A mowing deck hangs by its four corners from lift arms. One of these links joins each arm to the deck. It carries the corner, but lets it rise when a roller meets a hump.

- Lower pivot, the datum: a 22 mm round stud on the deck, with a dry bush pressed into the link. The bush is 25 mm outside, and its collar 31 mm.
- Upper pivot: a 12 mm pin on the arm, 78.5 mm above the datum when the deck hangs.
- From there the deck must be free to rise 40 mm against the pin.
- At both pivots the link has 12 mm between side faces.
- If the deck catches at one corner, the whole lift pulls there with 2.9 kN.
- Mud, wet grass, no greasing.
- Four per machine, 160 a year.

A flat link with a slot gives both jobs to one piece: the slot's upper end hangs on the pin, and the link slides up when the ground pushes. I cut it by laser from 10 mm S235, which leaves room for the bush's 1 mm collar in the 12 mm gap.

The slot is 12.3 mm wide, so the pin runs freely, and its centres are 40 mm apart for the float. About 20 mm of steel remains between the slot and the bush's hole.

The body is 28 mm wide, which leaves 7.85 mm on each side of the slot. At 2.9 kN the two sides carry 2,900 / (2 × 7.85 × 10) = 18 MPa. The lower eye grows to 40 mm, so that it backs the whole collar. Its 25 mm hole is reamed after cutting, because a laser edge is too rough to hold a pressed bush.

The model, in CadQuery:

```python
"""Hanger. Its eye turns on the deck. The slot's upper end hangs on the arm's pin, and rises off it when a roller meets the ground.
It is drawn lying flat: the origin is the eye's centre on one side face, and +X is up, toward the arm's pin."""

import math
import cadquery as cq

TUBE = 60
FRAME_TOP = 410
FRAME_LOW = FRAME_TOP - TUBE
CUT_HEIGHT, CUT_RANGE = 50, (38, 140)
DECK_TOP = 154
SHAFT_Y = (-250, 350)
PAD_T = 12
BLOCK_H = 36.5
SHAFT_Z = FRAME_LOW - PAD_T - BLOCK_H
ARM_R = 140
LINK_T, LUG_H, FLOAT = 10, 30, 40
ECCENTRIC_D = 22
HANGER_Y = (-382, 218)


def polar(r, degrees, centre=(0, 0)):
    return centre[0] + r * math.cos(math.radians(degrees)), centre[1] + r * math.sin(math.radians(degrees))


MID_CUT = sum(CUT_RANGE) / 2
LIFT_ANGLE = math.degrees(math.asin((MID_CUT - CUT_HEIGHT) / ARM_R))  # the arms hang this far below level
LUG_Z = DECK_TOP + LUG_H
ARM_PINS = [polar(ARM_R, 180 + LIFT_ANGLE, (y, SHAFT_Z)) for y in SHAFT_Y]
HANGER_L = math.dist(ARM_PINS[0], (HANGER_Y[0], LUG_Z))

hanger = (
    cq.Workplane("XY")
    .pushPoints([(HANGER_L / 2, 0)])
    .slot2D(HANGER_L + 28, 28)
    .extrude(LINK_T)
    .pushPoints([(0, 0)])
    .circle(40 / 2)
    .extrude(LINK_T)
    .pushPoints([(0, 0)])
    .circle((ECCENTRIC_D + 3) / 2)
    .cutThruAll()
    .pushPoints([(HANGER_L - FLOAT / 2, 0)])
    .slot2D(FLOAT + 12.3, 12.3)
    .cutThruAll()
)

result = hanger
```
